Design the outer half of a drone arm's folding joint, 1,800 a year. Datum: the tube's axis at the plane where the halves butt, x outward, z up.

The inner half has a 22 mm wide keel with a slot 11.6 mm wide, and carries a 6 mm pin across at z = -22. Its cheeks reach x = 7.5. Below they are rounded to 7.5 mm about the pin; on top they are flat at z = -17, with square corners 9.0 mm from the pin. A 1 mm rubber washer, squeezed to 0.8, goes on each side in the slot. The arm swings down and must stop just past vertical against that keel.

A 30 mm tube enters from outside, starting at x = 10, with a 3.2 mm locating hole on top at x = 26. A latch lever slides on the plane z = 23. It hooks a stud held by an M4 screw at x = 5.5, and a 5 x 6 mm press-in ball plunger at x = 12.5 holds it. Power leads pass along the axis. Rotor thrust is 82 N upward, 345 mm out. Chemical mist reaches everything.

Thrust gives 82 N x 0.345 m = 28 N m and closes the joint, so the butting face takes it: about 630 N if only the top edge, 45 mm above the pin, bears. A full ring with a top rib and a keel puts metal there. That section is constant, so I saw it from 6061 extrusion and mill the rest. It is then black anodised against the mist.

The tongue is 11.6 - 2 x 0.8 = 10 mm wide and rounded below to 7.5 mm about the pin. Beside it I cut back to x = 7.8, which clears the 7.5 mm cheeks by 0.3, and up to z = -12.4, 9.6 mm above the pin, so that their 9.0 mm corners swing past. Those shoulders meet the other keel at about 92°, so they are the folded stop.

The tube seat is 30.1 mm and 30 deep. A 1.5 mm slit and one M3 screw in side ears pinch it, and an M3 screw on top locates the tube. The 24 mm bore has a 1.5 mm chamfer at the butting face, where the leads bend. The rib stays at z = 23 under the latch, then drops to 19.5.

The part in build123d (millimetres):

```python
"""Fold tongue. The shoulders beside the tongue meet the fork's keel when the arm hangs down."""

from build123d import *

CLEAR = {2.5: 2.7, 3: 3.4, 4: 4.5, 5: 5.5}
LEAD_IN = 0.5
CLAMP_PLAY = 0.1
TUBE_D = 30
TUBE_SEAT_D = TUBE_D + CLAMP_PLAY
FOLD_L, FOLD_D, FOLD_SOCKET, FOLD_BORE = 40, 36, 30, 24
PIVOT_DROP = 22
PIN_D = 6
LUG_R = 7.5
LUG_TOP = 5
LUG_ROOM = 7.8
KEEL_W, KEEL_FLAT, KEEL_L, TONGUE_W, RELIEF_Z, RELIEF_R = 22, 11, 22, 10, -12.4, 2
BORE_CHAMFER = 1.5
RIB_W, RIB_Z, SADDLE_Z = 12, 19.5, 23
SADDLES = {-1: (12, 18), 1: (16.5, 20.5)}  # where the top of each half's saddle ends, and its foot
EAR_Y = 25
EAR_H = 13
SLIT = 1.5
PINCH_X = 31
PINCH_Y = 21.3
LOCATOR_X = 26
FOLD_BLEND = 6
STUD_X = 5.5
DETENT_X = 12.5
DETENT_D = 5
DETENT_L = 6
SIDES = (-1, 1)
UP = (0, 0, 1)
DOWN = (0, 0, -1)
ON_BASE = (Align.CENTER, Align.CENTER, Align.MIN)


def boss(d, length, points, along=UP, mode=Mode.ADD):
    with Locations(*[Plane(p, z_dir=along) for p in points]):
        Cylinder(d / 2, length, align=ON_BASE, mode=mode)


def bore(d, depth, points, along=DOWN):
    boss(d, depth, points, along, Mode.SUBTRACT)


def countersink(d, depth, points, along=DOWN):
    """A 90 degree mouth, d across at the face."""
    with Locations(*[Plane(p, z_dir=along) for p in points]):
        Cone(d / 2, d / 2 - depth, depth, align=ON_BASE, mode=Mode.SUBTRACT)


def fold_section():
    """The extruded section of both fold halves: ring, top rib, keel and pinch ears."""
    with BuildSketch(Plane.YZ) as section:
        Circle(FOLD_D / 2)
        Rectangle(RIB_W, SADDLE_Z, align=(Align.CENTER, Align.MIN))
        Rectangle(KEEL_W, PIVOT_DROP + LUG_R, align=(Align.CENTER, Align.MAX))
        Rectangle(EAR_Y, EAR_H, align=(Align.MIN, Align.CENTER))
        Circle(FOLD_BORE / 2, mode=Mode.SUBTRACT)
    return section.sketch


def fold_side(way):
    """A fold half from the side; its socket opens toward way * x."""
    belly, keel = -FOLD_D / 2 - LEAD_IN, -PIVOT_DROP - LUG_R
    top, foot = SADDLES[way]
    corners = [(-LUG_R, keel), (KEEL_FLAT, keel), (KEEL_L, belly), (FOLD_L, belly), (FOLD_L, RIB_Z), (foot, RIB_Z), (top, SADDLE_Z), (-LUG_R, SADDLE_Z)]
    with BuildSketch(Plane.XZ) as side:
        Polygon(*[(way * x, z) for x, z in corners][::way], align=None)
        for (x, z), radius in ((corners[0], LUG_R), (corners[2], FOLD_BLEND), (corners[5], FOLD_BLEND)):
            fillet(side.vertices().sort_by_distance((way * x, z))[0], radius)
    return side.sketch


def fold_half(way):
    with BuildPart() as half:
        extrude(fold_section(), FOLD_L, both=True)
        extrude(fold_side(way), EAR_Y, both=True, mode=Mode.INTERSECT)
        with Locations((-way * LUG_R, 0, LUG_TOP - PIVOT_DROP)):
            Box(2 * LUG_R, 2 * EAR_Y, 2 * FOLD_D, align=ON_BASE, mode=Mode.SUBTRACT)
        mouth, inward = [(way * FOLD_L, 0, 0)], (-way, 0, 0)
        bore(TUBE_SEAT_D, FOLD_SOCKET, mouth, inward)
        countersink(TUBE_SEAT_D + 2 * LEAD_IN, LEAD_IN, mouth, inward)
        countersink(FOLD_BORE + 2 * BORE_CHAMFER, BORE_CHAMFER, [(0, 0, 0)], (way, 0, 0))
        with Locations((0, EAR_Y, 0)):
            Box(2 * FOLD_L, 2 * EAR_Y, SLIT, mode=Mode.SUBTRACT)
        bore(3, EAR_H, [(way * PINCH_X, PINCH_Y, 0)])
        bore(CLEAR[3], EAR_H, [(way * PINCH_X, PINCH_Y, 0)], UP)
        bore(3, SADDLE_Z, [(way * LOCATOR_X, 0, SADDLE_Z)])
        bore(PIN_D, KEEL_W, [(0, -KEEL_W / 2, -PIVOT_DROP)], (0, 1, 0))
    return half.part


with BuildPart() as tongue:
    add(fold_half(1))
    with BuildSketch(Plane.YZ):
        with Locations(*[(s * (TONGUE_W + KEEL_W) / 2, RELIEF_Z - KEEL_W / 2) for s in SIDES]):
            RectangleRounded(KEEL_W, KEEL_W, RELIEF_R)
    extrude(amount=LUG_ROOM, both=True, mode=Mode.SUBTRACT)
    bore(4, SADDLE_Z, [(STUD_X, 0, SADDLE_Z)])
    bore(DETENT_D, DETENT_L, [(DETENT_X, 0, SADDLE_Z)])

result = tongue.part
```
